- Carries the ring magnets of a small servo rotor on its shaft and closes their magnetic circuit.
- Datum: the end of a 10.5 mm shaft collar, on which the part stops.
- Shaft: two lands of Ø9.02, 6 long, from 0 to 6 and from 29 to 35; smaller between them.
- Magnets: two brittle ten-pole rings, bore 14.4, outside 18.4, each 17 long, edges chamfered 0.3. They lie end to end from 1 to 35 and are bonded on with elastic adhesive, cured hot. Field about 1 T.
- The stator's bore is 19.2.
- Peak torque 0.95 N·m, up to 5,000 rpm, warming by some 80 °C.
- Quantity: 50,000 a year.

The part must conduct flux, run true and grip the shaft. A plain sleeve of free-cutting steel does this, turned and reamed in one chucking from bar.

The 9 mm bore has 0.02 mm of interference on the two lands. Even if tolerances leave 0.008 mm, the grip holds about 10 N·m, ten times the peak. Chamfers of 0.4 mm at both ends lead it on.

The outside is 14.2 mm, which leaves 0.1 mm all round for elastic adhesive. Over 80 °C the steel grows about 0.015 mm more than the magnet on the diameter. A film so thin and long is shut in and hardly yields, so after a cold cure this growth could burst the brittle ring. The adhesive must therefore be cured hot, at 100 °C or more: it sets round the grown steel, and on cooling the ring is drawn inwards, which it bears far better.

The 2.6 mm wall carries half a pole, 2.9 mm of arc at 1 T, at about 1.1 T. That is well below saturation.

A shoulder of 15.8 mm, 1 mm long, sets the magnets' place. It reaches past their chamfer but stays below their outside.

CAD program (OpenSCAD, mm):

```openscad
// Rotor core.

$fn = 96;

LEAD_IN = 0.4;
STACK_L = 34;
CORE_D = 14.2;
CORE_BORE = 9;
SHOULDER_D = 15.8;
SHOULDER_L = 1;
CORE_L = STACK_L + SHOULDER_L;

// (radius, z) corners of the core's section; the magnets stop on its shoulder.
function core_outline() =
    let (bore = CORE_BORE / 2, outer = CORE_D / 2, shoulder = SHOULDER_D / 2, edge = 0.2)
    [
        [bore, CORE_L - LEAD_IN],
        [bore + LEAD_IN, CORE_L],
        [outer - LEAD_IN, CORE_L],
        [outer, CORE_L - LEAD_IN],
        [outer, SHOULDER_L],
        [shoulder, SHOULDER_L],
        [shoulder, edge],
        [shoulder - edge, 0],
        [bore + LEAD_IN, 0],
        [bore, LEAD_IN]
    ];

module core() {
    rotate_extrude()
        polygon(core_outline());
}

core();
```
